A vacuum pump's filter box has two chambers, suction and exhaust, and is screwed against a flat iron plate. This part seals both chambers from the room and from each other. Datum: centre of the plate.

- Plate: 160 mm disc with four ears 16 mm wide. M5 screws pass through the ears at radius 86, at 45, 135, 215 and 315°.
- Box rim: flat from radius 74.5 to 80, with the same ears, and a dividing wall 3 mm wide at x = 21.
- Fitted gap between box and plate: 1.2 mm. It also sets the squeeze on a filter cartridge inside.
- Pressure: suction to 85 kPa below the room, exhaust to 20 kPa above it.
- Dry air and no oil; the iron reaches about 120 °C.
- The box is taken off regularly to clean the cartridge.
- 4,000 are needed a year.

Two chambers with about 1 bar between them need a seal round the rim and another along the dividing wall. One flat piece does both, so there is no joint where ring and bar meet. It is cut from 1.5 mm sheet on a steel-rule die.

EPDM stands the 120 °C of the iron, and there is no oil here to swell it. Squeezed to the 1.2 mm gap, it gives up 20% of its thickness.

Ring and bar are both 6 mm wide. The bar covers the 3 mm wall with 1.5 mm to spare on each side, so a small shift does not uncover it.

The rubber runs out under the ears, with 5.5 mm holes for the screws. That supports the ears at the same height as the rim, so the screws do not tip them, and the gasket can hang on the screws while the box is fitted. One ear is off pitch, so the off-centre bar cannot be put in the wrong way round.

The model, in CadQuery:

```python
"""Gasket."""

import cadquery as cq
import math

FLANGE_D = 160
EAR_ANGLES = (45, 135, 215, 315)
EAR_R = 86
EAR_D = 16
GASKET_T = 1.5
BOX_R = 78.5
BOX_WALL = 4
DIVIDER_X = 21


def polar(r, angle):
    return r * math.cos(math.radians(angle)), r * math.sin(math.radians(angle))


EARS = [polar(EAR_R, a) for a in EAR_ANGLES]


def eared(r):
    """A disc with the four ears of the filter box's screws."""
    outline = cq.Workplane("XY").circle(r).extrude(GASKET_T)
    for a in EAR_ANGLES:
        ear = (
            cq.Workplane("XY")
            .center(*polar(EAR_R / 2, a))
            .slot2D(EAR_R + EAR_D, EAR_D, a)
            .extrude(GASKET_T)
        )
        outline = outline.union(ear)
    return (
        outline.edges("|Z")
        .filter(lambda e: abs(math.hypot(e.Center().x, e.Center().y) - r) < 0.01 and abs(e.Center().y) > 1)
        .fillet(4)
    )


def chambers(r, bar):
    """The suction and muffler chambers, either side of the dividing bar."""
    divider = cq.Workplane("XY").center(DIVIDER_X, 0).rect(bar, 2 * BOX_R).extrude(GASKET_T)
    return (
        cq.Workplane("XY")
        .circle(r)
        .extrude(GASKET_T)
        .cut(divider)
        .edges("|Z")
        .filter(lambda e: abs(e.Center().y) > 1)
        .fillet(4)
    )


screw_holes = cq.Workplane("XY").pushPoints(EARS).circle(2.75).extrude(GASKET_T)

gasket = (
    eared(FLANGE_D / 2)
    .cut(chambers(BOX_R - BOX_WALL - 0.5, BOX_WALL + 2))
    .cut(screw_holes)
)

result = gasket
```
